This is the front half of a model crawler's two-speed gearbox, 5,000 a year, which keeps grease in and grit out. With the input shaft as axis (x left, z up) and y = 0 at the rear faces of the front bearings, both 5 x 10 x 4 mm, the output shaft lies at (-19.0, -2.7), a sliding 4 mm shift rod at (-36.0, -2.7), the rear half meets it at y = 11.5, and the gears are up to 20.8 mm across on the input and 27.2 on the output. Ahead of the bearings turn a 34.8 mm spur gear with a clutch, whose 7 mm nut at y = -20.7 to -17.5 needs a spanner, and a pinion up to 12 mm across at (-4.4, 20.5) ± 1.2; a motor plate closes the front at y = -21 with M3 screws 21.6 mm from the axis at 41, 172 and 222 degrees, and frame rails, channels 11.6 mm high inside whose flanges reach in to x = 21 and -41, face it at x = 25.8 and -45.8 with M3 screws at y = -8, z = 4.

Everything here turns or slides along one direction, so the tool opens that way and forms both bearing seats in one core, true to each other. Only the two rail screws' holes lie across it, and each takes a side core. The part is injection moulded in PA6-GF30 with walls of about 1.6 mm.

A cross wall divides it. Behind lies the greased gear room, 0.7 mm clear of the gears' tips at the joint face and, with its draft, 0.6 mm at the wall. Ahead, a shroud of 36.9 mm bore surrounds the spur and clutch and widens round the pinion, with room for the largest one at its outer setting. An 18 mm wide slot in the shroud's edge admits the spanner.

Of the two gear shafts, only the input passes through the wall; the output bearing's seat is closed. The rod runs in a 4.2 mm bore, lengthened by a boss.

Two arms reach out to the rails, so the gearbox also braces the frame. The joint face has four holes for thread-forming M2.5 screws and two dowel holes that line up the halves.

The part in build123d (millimetres):

```python
"""Gearbox front. Holds the front bearings, and shrouds the spur and slipper.

x points left, y to the rear, z up. The origin is on the floor under the crawler's middle:
the input shaft's axis lies at x = 10, z = 124, and the front bearings' rear faces at y = -115.5."""

from math import acos, atan2, copysign, cos, degrees, dist, radians, sin
from build123d import *

DRAFT, SEAT_DRAFT = 1, 0.6  # degrees: on mouldings, and on their faces that something bears on
EDGE = 0.3  # lead-in of a seat that is given none of its own
MOULD_PLAY = 0.2
PILOT = {2: 1.6, 2.5: 2.0, 3: 2.4}  # holes in plastic, in which the screws form their thread
PEG, PEG_L, PEG_PLAY, PEG_BOSS = 2.4, 2, 0.02, 5.2  # two moulded dowels line up the halves of each gear case, and the screws draw them home
LEFT, RIGHT = 1, -1
SIDES = {LEFT: "left", RIGHT: "right"}
RAIL_X = 37
RAIL_T = 1.2
RAIL_IN = RAIL_X - RAIL_T
RAIL_HIGH = 128
LUG = 6.6
TOWER_Y = (-135.5, 143.5)
TOWER_SCREW = 12
SMALL_BEARING = (5, 10)
BEARING_W = 4
BEARING_BOSS = 13.2
BEARING_FLOOR = 1.2
SHAFT_WAY = 7.6
FINE, COARSE = 0.6, 0.8  # modules
MOTOR_TEETH = (14, 56)
LOW_TEETH = (16, 32)
INPUT = (10, 124)
MOTOR_LEAN, OUTPUT_DROP = 12, 8  # degrees from upright and from level
MOTOR_CENTRES, BOX_CENTRES = FINE * sum(MOTOR_TEETH) / 2, COARSE * sum(LOW_TEETH) / 2
MOTOR = (INPUT[0] - MOTOR_CENTRES * sin(radians(MOTOR_LEAN)), INPUT[1] + MOTOR_CENTRES * cos(radians(MOTOR_LEAN)))
OUTPUT = (INPUT[0] - BOX_CENTRES * cos(radians(OUTPUT_DROP)), INPUT[1] - BOX_CENTRES * sin(radians(OUTPUT_DROP)))
FORK_REACH = 17
FORK_ROD = 4
SHIFT_ROD = (OUTPUT[0] - FORK_REACH, OUTPUT[1])
MOTOR_Y = -138.5
PLATE_T = 2
PLATE_SCREW_R, PLATE_SCREW_ANGLES, SPANNER_WAY = 21.6, (41, 172, 222), 290
GEARS_Y = -115.5
GEARS_SPLIT = -104
GEARBOX_SCREWS = [(-19, 136), (17, 136.5), (13, 110), (-16, 105.5)]
GEARBOX_PEGS = [(7, 137.8), (-25, 113.3)]
SKETCH_PLANES = {"X": (Plane.YZ, 1), "Y": (Plane.XZ, -1), "Z": (Plane.XY, 1)}


def polar(radius, angle, about=(0, 0)):
    return about[0] + radius * cos(radians(angle)), about[1] + radius * sin(radians(angle))


def heading(a, b):
    return degrees(atan2(b[1] - a[1], b[0] - a[0]))


def disc(d, at=(0, 0)):
    return Face(Wire.make_circle(d / 2, Plane((*at, 0))))


def poly(*corners):
    """A polygon. A corner (u, v, r) is rounded with r."""
    flat = [c[:2] for c in corners]
    clockwise = sum(a[0] * b[1] - a[1] * b[0] for a, b in zip(flat, flat[1:] + flat[:1])) < 0
    face = Face(Wire.make_polygon(flat[::-1] if clockwise else flat))
    for u, v, *r in corners:
        if r and r[0]:
            face = face.fillet_2d(r[0], [face.vertices().sort_by_distance((u, v, 0))[0]])
    return face


def rect(u0, v0, u1, v1, r=0):
    return poly((u0, v0, r), (u1, v0, r), (u1, v1, r), (u0, v1, r))


def hull(*circles):
    """The band round circles (d, centre) that are listed anticlockwise."""
    ring = list(zip(circles, circles[1:] + circles[:1]))
    normals = [heading(a, b) - degrees(acos((da - db) / 2 / dist(a, b))) for (da, a), (db, b) in ring]
    edges = []
    for k, ((da, a), (db, b)) in enumerate(ring):
        start, span = normals[k - 1], (normals[k] - normals[k - 1]) % 360
        edges += [Edge.make_three_point_arc(*[polar(da / 2, start + span * f, a) for f in (0, 0.5, 1)]),
                  Edge.make_line(polar(da / 2, normals[k], a), polar(db / 2, normals[k], b))]
    return Face(Wire(edges))


def merged(first, *others):
    return first.fuse(*others).clean().faces()[0]


def turned(face, angle):
    return face.rotate(Axis.Z, angle)


def prism(outline, a, b, axis="Z", draft=DRAFT):
    """The outline, true at level a, drawn along the axis to level b and narrowing by its draft."""
    plane, sign = SKETCH_PLANES[axis]
    solid = Solid.extrude(outline, (0, 0, sign * (b - a)))
    if draft:
        walls = [f for f in solid.faces() if abs(f.normal_at().Z) < 0.5]
        solid = solid.draft(walls, Plane((0, 0, 0), z_dir=(0, 0, sign * (b - a))), draft)
    return solid.moved(plane.offset(sign * a).location)


def spun(profile, axis="Z", at=(0, 0)):
    """A body of revolution from corners (radius, level) or (radius, level, rounding)."""
    plane, sign = SKETCH_PLANES[axis]
    section = Plane.XZ * poly(*[(c[0], sign * c[1], *c[2:]) for c in profile])
    return Solid.revolve(section, 360, Axis.Z).moved(plane.location * Pos(*at))


def pad(outline, a, b, axis="Z", draft=DRAFT):
    add(prism(outline, a, b, axis, draft))


def pad_both_ways(outline, parting, a, b, axis="Z", draft=DRAFT):
    add([prism(outline, parting, end, axis, draft) for end in (a, b)])


def pocket(outline, mouth, floor, axis="Z", draft=DRAFT):
    add(prism(outline, mouth, floor, axis, draft), mode=Mode.SUBTRACT)


def boss(d, places, a, b, axis="Z", draft=DRAFT):
    add([prism(disc(d, at), a, b, axis, draft) for at in places])


def bore(d, places, a, b, axis="Z", draft=0):
    add([prism(disc(d, at), a, b, axis, draft) for at in places], mode=Mode.SUBTRACT)


def cut(*solids):
    add(list(solids), mode=Mode.SUBTRACT)


def bearing_room(d, mouth, floor, axis, at=(0, 0), lead=EDGE):
    """A seat with its lead-in."""
    return spun([(0, mouth), (d / 2 + lead, mouth), (d / 2, mouth + copysign(lead, floor - mouth)), (d / 2, floor), (0, floor)], axis, at)


def peg_holes(places, face, way, axis):
    cut(*[bearing_room(PEG + PEG_PLAY, face, face + way * (PEG_L + 0.4), axis, at, 0.15) for at in places])


PLATE_Y = MOTOR_Y + PLATE_T
PLATE_SCREWS = [polar(PLATE_SCREW_R, a, INPUT) for a in PLATE_SCREW_ANGLES]


def gear_room(wall=0.0):
    return hull((22.2 + 2 * wall, INPUT), (28.6 + 2 * wall, OUTPUT), (5.4 + 2 * wall, SHIFT_ROD), (28.6 + 2 * wall, OUTPUT))


def gearbox_outline():
    return merged(gear_room(1.6), *[disc(5.6, at) for at in GEARBOX_SCREWS], *[disc(PEG_BOSS, at) for at in GEARBOX_PEGS])


def bearing_seats(places, face, way, axis, through=(), sizes=SMALL_BEARING):
    """Seats for bearings whose inner face lies at that level; way is the direction of their floors."""
    cut(*[bearing_room(sizes[1], face, face + way * BEARING_W, axis, at, 0.7) for at in places])
    for at in places:  # the floor clears the inner ring
        bore(SHAFT_WAY, [at], face, face + way * (BEARING_W + (4 if at in through else 0.3)), axis)


wall, back = GEARS_Y - 0.4, GEARS_Y - 2
shroud = merged(disc(40.2, INPUT), disc(19.2, MOTOR), *[disc(6, at) for at in PLATE_SCREWS])
lug_y = TOWER_Y[0] + TOWER_SCREW
with BuildPart() as case:
    pad(gearbox_outline(), back, GEARS_SPLIT, "Y", SEAT_DRAFT)
    pad_both_ways(shroud, back, PLATE_Y, wall, "Y", SEAT_DRAFT)
    for side, root in ((LEFT, 27), (RIGHT, -27)):
        pad(rect(root, RAIL_HIGH - LUG / 2, side * RAIL_IN, RAIL_HIGH + LUG / 2), wall - 0.8, lug_y - 3.6, "Y", SEAT_DRAFT)
    pad(rect(-28, RAIL_HIGH - 1.4, -8, RAIL_HIGH + 1.4), back + 0.5, lug_y - 2, "Y", SEAT_DRAFT)
    pocket(gear_room(), GEARS_SPLIT, wall, "Y", SEAT_DRAFT)
    pocket(merged(disc(36.9, INPUT), disc(16, MOTOR)), PLATE_Y, back, "Y", SEAT_DRAFT)
    pocket(turned(rect(10, -9, 25, 9), SPANNER_WAY).moved(Pos(*INPUT)), PLATE_Y, PLATE_Y + 3.8, "Y")  # a 7 mm spanner sets the slipper through here
    boss(BEARING_BOSS, [INPUT, OUTPUT], back + 0.5, GEARS_Y - BEARING_W - BEARING_FLOOR, "Y")
    boss(6.8, [SHIFT_ROD], back + 0.5, back - 2.6, "Y", 0)
    bearing_seats([INPUT, OUTPUT], GEARS_Y, -1, "Y", [INPUT])
    bore(FORK_ROD + MOULD_PLAY, [SHIFT_ROD], wall, back - 3, "Y")
    bore(PILOT[2.5], GEARBOX_SCREWS, GEARS_SPLIT, GEARS_SPLIT - 8, "Y", SEAT_DRAFT)
    peg_holes(GEARBOX_PEGS, GEARS_SPLIT, -1, "Y")
    bore(PILOT[3], PLATE_SCREWS, PLATE_Y, PLATE_Y + 8, "Y")
    for side in SIDES:
        bore(PILOT[3], [(lug_y, RAIL_HIGH)], side * RAIL_IN, side * (RAIL_IN - 6.8), "X")

result = case.part
```
